Upper half of the greased gearbox that spins and lifts a floor robot's right mop pad. Datum: spindle axis and split plane, z up; spots as x/y, mm.
- Lower case: spigots Ø4 x 1.2 with 2.2 screws at −18.5/−13 and 21/7.5.
- Chassis: 2.9 screws through both halves at 24/−0.5, 24/−39.5, −17/17.
- Worm wheel: radius 16.8 up to z 3; its ramps, radius 11.2, up to z 12.5.
- Worm along x at y −20, z 0: Ø9.6, x −7 to 7; journal Ø3 to x −12; thrust 31 N.
- Motor: Ø27.7 from x 19, on a plate 24 x 24 x 1.5; the heads of its two screws, Ø5 at y −20, z ±8, reach to x 15.4.
- One-way clutch: Ø14, with a knurled cup, z 19 to 29, pushed up by a 10 N spring. In it a sleeve, Ø10, to z 30.5.
- Spindle: Ø6, rises to z 40.
- Position sensor: on z 32 at −10.5/0, 2.2 screw, peg hole Ø2 at −6/0.
- 30,000 a year.

The split runs through the worm's axis, so worm and motor are simply laid in and the cover closes over them. It forms the upper half of the journal's bearing, of the motor's cradle and of a slot for the motor plate. That slot takes the worm's 31 N.

The material is PA6-GF30, injection moulded: the clutch is held only by its knurled cup in a press fit, and a softer plastic would creep and let it turn.

The ceiling lies 0.4 mm above the wheel and keeps it down. Over the ramps it rises to a dome with 1 mm to spare, and on that stands a tower for the clutch. The tower grips the clutch's upper 6 mm in a 13.91 bore; a shoulder above takes the spring's 10 N. Higher still, a 10.2 bore guides the sleeve's end, and a 6.6 hole lets the spindle rise.

The tower's flat top and a boss beside it carry the sensor, with a peg that stops it turning about its single screw. The cradle's open end leans 1 degree for the mould.

The part in FreeCAD (millimetres):

```python
"""Right mop cover: the left one, mirrored in y. The spindle's axis is the z axis; the split plane lies at z = 41."""

import math
import FreeCAD as App
import Part
from FreeCAD import Vector

DRAFT = 1
FINE = 0.75
WALL = 2
CORNER = WALL / 2
CLEAR = 3.3
SMALL_CLEAR = 2.6
FILLED_PILOT = 1.95  # for screws 2.2 in glass-filled nylon
PRESS = 0.05
TIGHT = 0.09
GLUE = 0.1
PLAY = 0.2
MOTOR_385_D = 27.7
WORM_MODULE, WORM_D, WORM_TEETH, WORM_Z, WORM_HALF, WORM_FACE = 0.8, 8, 40, 41, 7, 6
WORM_Y = (WORM_MODULE * WORM_TEETH + WORM_D) / 2
WORM_JOURNAL = (3, 12)
MOTOR_PLATE, MOTOR_PLATE_T, CRADLE = 24, 1.5, 14
MOP_MOTOR_X = 19
MOP_TUB_R = 17.8
TOWER_Z = 60
TOWER_TOP = 73
MOP_EARS = [(24, 0.5), (24, 39.5), (-17, -17)]
MOP_JOINTS, MOP_SPIGOT, MOP_LUG = [(-18.5, 13), (21, -7.5)], (4, 1.2), 3  # where cover and case are spigoted and screwed together
RAMP_TOP = 53.5
SLEEVE_Z = (33, 71.5)
CLUTCH = (10, 14, 10)
SPINDLE_D = 6
MOP_SENSOR_X = -10.5
MOP_SENSOR_PEG = 4.5
PEG_D = 2


def polar(r, degrees, about=(0, 0)):
    return about[0] + r * math.cos(math.radians(degrees)), about[1] + r * math.sin(math.radians(degrees))


def bearing_to(a, b):
    return math.degrees(math.atan2(b[1] - a[1], b[0] - a[0]))


def lean(height, draft=DRAFT):
    return abs(height) * math.tan(math.radians(draft))


def outline(points, r, z):
    """The wire at height z that runs anticlockwise round circles of radius r about the points."""
    centres = [Vector(x, y, z) for x, y in points]
    pairs = list(zip(centres, centres[1:] + centres[:1]))
    normals = [math.atan2(b.y - a.y, b.x - a.x) - math.pi / 2 for a, b in pairs]
    edges = []
    for k, (a, b) in enumerate(pairs):
        start, end = normals[k - 1], normals[k]
        turn = (end - start) % math.tau
        ways = [Vector(math.cos(t), math.sin(t), 0) * r for t in (start, start + turn / 2, end)]
        edges.append(Part.Arc(*[a + way for way in ways]).toShape())
        edges.append(Part.LineSegment(a + ways[2], b + ways[2]).toShape())
    return Part.Wire(edges)


def rounded_prism(points, r, z0, z1, draft=FINE):
    """The outline at z0, drawn up to z1 and narrowing on the way."""
    return Part.makeLoft([outline(points, r, z0), outline(points, r - lean(z1 - z0, draft), z1)], True, True)


def block(x0, y0, x1, y1, z0, z1, draft=DRAFT):
    """The rectangle at z0, drawn up to z1 and narrowing on the way."""
    wires = []
    for z, s in ((z0, 0), (z1, lean(z1 - z0, draft))):
        corners = [(x0 + s, y0 + s), (x1 - s, y0 + s), (x1 - s, y1 - s), (x0 + s, y1 - s), (x0 + s, y0 + s)]
        wires.append(Part.makePolygon([Vector(x, y, z) for x, y in corners]))
    return Part.makeLoft(wires, True, True)


def cone(d, at, z0, z1, draft=0):
    """Diameter d at z0, narrowing toward z1."""
    h, base = abs(z1 - z0), Vector(at[0], at[1], min(z0, z1))
    if not draft:
        return Part.makeCylinder(d / 2, h, base)
    r0, r1 = d / 2, d / 2 - lean(h, draft)
    return Part.makeCone(r0, r1, h, base) if z1 > z0 else Part.makeCone(r1, r0, h, base)


def edges_at(shape, z):
    """The round edges that lie level at that height."""
    return [e for e in shape.Edges if isinstance(e.Curve, Part.Circle) and abs(e.Curve.Center.z - z) < 0.001]


def domed(d, z0, z1, r):
    """A drafted disc about the spindle; r rounds its edge at z1."""
    solid = cone(d, (0, 0), z0, z1, DRAFT)
    return solid.makeFillet(r, edges_at(solid, z1))


def half_round(x0, x1, r, y, z):
    """The upper half of a cylinder along x."""
    a, b = Vector(x0, y + r, z), Vector(x0, y - r, z)
    arc = Part.Arc(a, Vector(x0, y, z + r), b).toShape()
    face = Part.Face(Part.Wire([arc, Part.LineSegment(b, a).toShape()]))
    return face.extrude(Vector(x1 - x0, 0, 0))


def barrel(x0, x1, r, y, z):
    """The half of a cylinder along x that lies above its axis, with draft on its ends."""
    return half_round(x0 - 1, x1 + 1, r, y, z).common(block(x0, y - r - 2, x1, y + r + 2, z, z + r + 1))


def seats(at, d, z0, z1, lead=0.4):
    """A bore that fits, with a lead-in chamfer at its mouth, z0."""
    return [cone(d, at, z0, z1), cone(d + 2 * lead, at, z0, z0 + lead, 45)]


motor, x, z, half = MOTOR_385_D / 2, MOP_MOTOR_X, WORM_Z, MOTOR_PLATE / 2
shelf, dome, centre = WORM_Z + WORM_FACE / 2 + 0.4, RAMP_TOP + 1, (0, 0)
sensor = (MOP_SENSOR_X, 0)

# The wheel's tub, the dome and the tower
shell = domed(2 * (MOP_TUB_R + WALL), z, shelf + WALL, WALL).multiFuse([
    cone(28, centre, shelf + WALL, dome + WALL, DRAFT),
    cone(CLUTCH[1] + 5, centre, TOWER_TOP, dome + WALL, -FINE),
]).removeSplitter()
roots = [e for e in edges_at(shell, shelf + WALL) if e.Curve.Radius < 14.5]
shell = shell.makeFillet(CORNER, roots + edges_at(shell, dome + WALL))

# The worm's trough and the motor's cradle
solids = [
    barrel(-10, x - 1, 7.6, WORM_Y, z),
    barrel(-14.5, -9, 3.6, WORM_Y, z),
    barrel(x - 2.4, x + CRADLE, motor + 1.8, WORM_Y, z),
]
for x0, x1, reach in ((x - 3.6, x + WALL, half + WALL), (x - 6.2, x, 7.3)):
    y0, y1 = WORM_Y - reach, WORM_Y + reach
    corners = [(x0 + 1, y0 + 1), (x1 - 1, y0 + 1), (x1 - 1, y1 - 1), (x0 + 1, y1 - 1)]
    solids.append(rounded_prism(corners, 1, z, z + half + WALL))

for ear in MOP_EARS:
    toward = (ear[0], WORM_Y) if ear[0] > 0 else centre
    slot = outline([ear, polar(4, bearing_to(ear, toward), ear)], 3.7, z)
    solids.append(Part.Face(slot).extrude(Vector(0, 0, WALL)))
for u, v in MOP_JOINTS:
    solids.append(rounded_prism([(u, v), (0.9 * u, 0.9 * v)], 3.3, z, z + MOP_LUG))

solids.append(cone(4.4, sensor, TOWER_TOP, dome + 1, -FINE))
# A peg that keeps the sensor from turning about its one screw
solids.append(cone(PEG_D - GLUE, (MOP_SENSOR_X + MOP_SENSOR_PEG, 0), TOWER_TOP, TOWER_TOP + 1.5))

cuts = [
    domed(2 * MOP_TUB_R, z, shelf, CORNER),
    barrel(-WORM_HALF - 0.6, x - 1, 5.6, WORM_Y, z),
    barrel(x - 0.25, x + CRADLE + 1, motor + 0.1, WORM_Y, z),
    block(x - MOTOR_PLATE_T - 0.15, WORM_Y - half - 0.15, x + 0.15, WORM_Y + half + 0.15, z, z + half + 0.05, FINE),  # the motor plate's slot
    block(x - 4.2, WORM_Y - 5.2, x - 1, WORM_Y + 5.2, z, z + half - 0.8, FINE),
    half_round(-WORM_JOURNAL[1] - 0.3, -WORM_HALF, (WORM_JOURNAL[0] + PLAY) / 2, WORM_Y, z),
]
cuts += [cone(CLEAR, ear, z, z + WALL) for ear in MOP_EARS]

cuts.append(domed(24, shelf, dome, CORNER))
cuts.append(cone(CLUTCH[1] + 1.4, centre, dome, TOWER_Z + 4, FINE))
cuts += seats(centre, CLUTCH[1] - TIGHT, TOWER_Z + 4, TOWER_Z + CLUTCH[2])  # its shoulder takes the spring's thrust
cuts.append(cone(CLUTCH[0] + PLAY, centre, TOWER_Z, SLEEVE_Z[1] + 0.5))  # the sleeve's upper bearing
cuts.append(cone(SPINDLE_D + 0.6, centre, TOWER_TOP, TOWER_Z))
cuts.append(cone(FILLED_PILOT, sensor, TOWER_TOP, TOWER_TOP - 8, FINE))
for joint in MOP_JOINTS:
    cuts += seats(joint, MOP_SPIGOT[0] + PRESS, WORM_Z, WORM_Z + MOP_SPIGOT[1] + PLAY, 0.3)
    cuts.append(cone(SMALL_CLEAR, joint, WORM_Z, WORM_Z + MOP_LUG))

left_cover = shell.multiFuse(solids).removeSplitter()
for tool in cuts:
    left_cover = left_cover.cut(tool)
left_cover = left_cover.removeSplitter()

result = left_cover.mirror(Vector(0, 0, 0), Vector(0, 1, 0))
Part.show(result)
```
